The rear bumper of a patrol robot hangs on a single post, which would come close to yielding if the robot backed into a wall with its full thrust of 1.8 kN. A pair of these parts ties the bumper's cross tube to the floor frame: each joins an M8 thread 200 mm from the robot's centreline to another 537 mm further back and 65 mm from the centreline, both facing down at the same height. The axle's gearbox moves up and down between the pair, within 45 mm of the centreline and more than 35 mm ahead of the rear threads, and nothing but screw heads may hang more than 12 mm below the threads' faces. Spray and stones hit it; 100 are needed a year.

Backing into a wall pushes the stay along its length, so buckling decides the section. The holes are √(135² + 537²) = 554 mm apart. A flat bar of 30 x 8 mm, taken as pinned at both ends, buckles at π² x 210,000 x 1,280 / 554² = 8.6 kN. Its share is 0.9 kN, and even the whole 1.8 kN on one stay leaves a factor of more than four. At 4 mm thickness the limit would fall to 1.1 kN.

Both threads lie at one height, so the part stays flat and needs no bend. It is laser-cut from 8 mm S235 plate with round ends and a 9 mm hole at each, then powder-coated. Being symmetric, it fits either side of the robot. Its straight edge passes the gearbox with more than 10 mm to spare.

The part in CadQuery (millimetres):

```python
"""Bumper stay. The origin lies midway between the holes, on the top face, which meets the threads; x runs along the stay.
STAY_ENDS gives the threads' places on the robot: from its centreline, and rearward from the front axle."""

import math

import cadquery as cq

CLEAR = {3: 3.4, 4: 4.5, 5: 5.5, 6: 6.6, 8: 9, 10: 11, 12: 12.3}  # clearance holes
WHEELBASE = 1100


def pair(w, x=0, y=0):
    return [(x - w / 2, y), (x + w / 2, y)]


FLOOR_Y = (410, 705)
REAR_HORN_Y = WHEELBASE + 142
STAY, STAY_ENDS = (30, 8), ((200, FLOOR_Y[1]), (65, REAR_HORN_Y))  # two flat bars under the axle back the rear bumper

(w, t), pitch = STAY, math.dist(*STAY_ENDS)

result = (
    cq.Workplane("XY")
    .slot2D(pitch + w, w)
    .pushPoints(pair(pitch))
    .circle(CLEAR[8] / 2)
    .extrude(-t)
)
```
